The screw cap of a plasma torch needs a core that holds the nozzle up and feeds it pilot current, 15 A for two seconds a start. Datum: nozzle tip, z up; diameters in mm.

- Torch sleeve: thread M22 x 1, z 33.5 to 39.5; above it a 22.9 collar with an O-ring at z 44, for a 23 bore. The barrel starts at z 48.
- Nozzle: body 11, with a 14 flange from z 14 to 17. Another part centres it.
- That part: 16.5 across from z 15, 18 from z 27.5 to 30. Air comes down around it. Most must leave beside the nozzle as shield; the rest takes the 0.9 orifice.
- Insulating hand grip, glued on: bore 25.1, z 29 to 47.5.
- Ceramic cup: bore 20, up to z 23.25, hung from an M27 x 1 nut that stops against the grip.

Air at 4.1 bar. 500 a year.

Current, threads and a seal in one small part point to free-machining brass, turned from bar.

The floor, z 12 to 14, lifts the nozzle by its flange. Its opening is 11.5 mm around an 11 mm body, so the liner pushes without centring and can't fight the part that does.

Above the floor a 17.5 mm bore leaves half a millimetre around the centring part for the air, and from z 25 it widens to 21 mm to clear the flange. Six holes of 0.8 mm, on a radius of 8 mm, let the shield air out beside the nozzle. They have 3.0 mm² against the orifice's 0.64, so over four fifths of the air goes to the shield.

The M22 x 1 thread lies below a 23 mm seal bore with a tapered mouth for the O-ring. Outside, a 25 mm surface takes the grip, an M27 x 1 collar the nut, and a 19.5 mm nose slips into the cup. Seal bore, thread and nozzle seat are cut in one chucking.

The part in build123d (millimetres):

```python
"""Cap liner. Screws onto the sleeve and lifts the nozzle by its shoulder, without centring it. The cup's nut screws onto its collar."""

from build123d import *

CUT = Mode.SUBTRACT
PITCH, FINE = {2: 0.4, 3: 0.5, 4: 0.7, 5: 0.8, 6: 1}, 1  # coarse threads; fine ones
BARREL_Z = 48
NOZZLE_SHOULDER = 14
SHIELD_HOLE = 0.8
SHIELD_HOLE_R = 8
CAP_THREAD = 22
CAP_THREAD_Z = 32.5
CAP_SEAL_Z = 41
CAP_SEAL_D = 23
CAP_Z = 29
CAP_TOP = BARREL_Z - 0.5
LINER_D, LINER_NOSE, LINER_BORE, LINER_MOUTH, LINER_COLLAR_Z, LINER_STEP = 25, 19.5, 17.5, 11.5, 23.5, 25
CUP_THREAD = 27


def boss(d, z0, z1, places=((0, 0, 0),), mode=Mode.ADD):
    with Locations(*places), Locations((0, 0, (z0 + z1) / 2)):
        Cylinder(d / 2, abs(z1 - z0), mode=mode)


def core_hole(d, pitch=None):
    return round(d - (pitch or PITCH[d]), 2)


def outline(points, plane=Plane.XY, r=0):
    with BuildSketch(plane) as sketch:
        with BuildLine():
            Polyline(*points, close=True)
        make_face()
        if r:
            fillet(sketch.vertices(), r)
    return sketch.sketch


def turned(*points, mode=Mode.ADD):
    """Revolves (radius, z) points about z."""
    revolve(outline(points, Plane.XZ), Axis.Z, mode=mode)


def relief_d(d, pitch=None):
    """The groove in which an outside thread ends."""
    return d - 1.4 * (pitch or PITCH[d])


low, core, root = NOZZLE_SHOULDER - 2, core_hole(CAP_THREAD, FINE) / 2, relief_d(CUP_THREAD, FINE) / 2
with BuildPart() as liner:
    turned((LINER_MOUTH / 2, low), (LINER_NOSE / 2, low), (LINER_NOSE / 2, LINER_COLLAR_Z), (root, LINER_COLLAR_Z), (CUP_THREAD / 2, LINER_COLLAR_Z + 0.7), (CUP_THREAD / 2, CAP_Z),
           (LINER_D / 2, CAP_Z), (LINER_D / 2, CAP_TOP), (CAP_SEAL_D / 2 + 0.4, CAP_TOP), (CAP_SEAL_D / 2, CAP_TOP - 1),
           (CAP_SEAL_D / 2, CAP_SEAL_Z), (CAP_THREAD / 2, CAP_SEAL_Z), (CAP_THREAD / 2, CAP_THREAD_Z), (core, CAP_THREAD_Z), (core, LINER_STEP),
           (LINER_BORE / 2, LINER_STEP), (LINER_BORE / 2, NOZZLE_SHOULDER), (LINER_MOUTH / 2, NOZZLE_SHOULDER))
    with PolarLocations(SHIELD_HOLE_R, 6):
        boss(SHIELD_HOLE, low, NOZZLE_SHOULDER, mode=CUT)

result = liner.part
```
